A removable plate covers an opening in a horizontal steel bulkhead and must seal against up to 12 kPa. It comes off for service and goes back on the same seal.

Interfaces, from the centre of the opening:
- Opening 200 × 590 mm, corner radius 8; plate 236 × 626 mm.
- Twelve M5 screws: at x ±109 with y 0, ±152 and ±304, and at x 0 with y ±304.
- Round each screw a steel ring, 10 mm outside and 2 mm high, sets the gap between plate and bulkhead. The rings must stay in place while the plate is off.

Clean, dry air at room temperature. Two per machine, 600 a year.

Steel rings fix the gap at 2 mm, so the seal only has to fill it. Closed-cell foam 3 mm thick is squeezed by a third, and tightening the screws further cannot crush it.

The outline copies the plate, 236 × 626 mm, and the window copies the opening. That leaves an 18 mm band all round with the screws on its middle line. The holes are 9.6 mm for 10 mm rings, so the foam grips each ring when the plate is lifted away. About 4 mm of foam remains on either side of a hole, which keeps the seal unbroken past every screw.

It is cut in one piece on a steel-rule die, so there are no corner joints to leak. An adhesive back holds it to the bulkhead, where it stays during service.

The part in FreeCAD (millimetres):

```python
"""Module gasket."""

import FreeCAD as App
import Part
from FreeCAD import Vector

CUT_R = 8  # the corners of windows and cover plates
MODULE = (236, 626)
MODULE_WINDOW = (200, 590)
MODULE_SCREW_GRID = (109, 152, 3, 5)
MODULE_FOAM = 3
SPACER_HOLE = 9.6  # the foam grips the rings while the plate is off


def grid(pitch_x, pitch_y, columns, rows):
    return [Vector((i - (columns - 1) / 2) * pitch_x, (k - (rows - 1) / 2) * pitch_y, 0) for i in range(columns) for k in range(rows)]


def border(pitch_x, pitch_y, columns, rows):
    """The outer places of a grid."""
    return [p for n, p in enumerate(grid(pitch_x, pitch_y, columns, rows)) if n // rows in (0, columns - 1) or n % rows in (0, rows - 1)]


MODULE_HOLES = border(*MODULE_SCREW_GRID)


def plate(length, width, t, radius):
    box = Part.makeBox(length, width, t, Vector(-length / 2, -width / 2, 0))
    corners = [e for e in box.Edges if abs(e.CenterOfMass.z - t / 2) < 0.01]
    return box.makeFillet(radius, corners)


def module_sheet(t, hole):
    holes = [Part.makeCylinder(hole / 2, t, p) for p in MODULE_HOLES]
    return plate(*MODULE, t, CUT_R).cut(holes)


sheet = module_sheet(MODULE_FOAM, SPACER_HOLE)
window = plate(*MODULE_WINDOW, MODULE_FOAM, CUT_R)

result = sheet.cut(window)
Part.show(result)
```
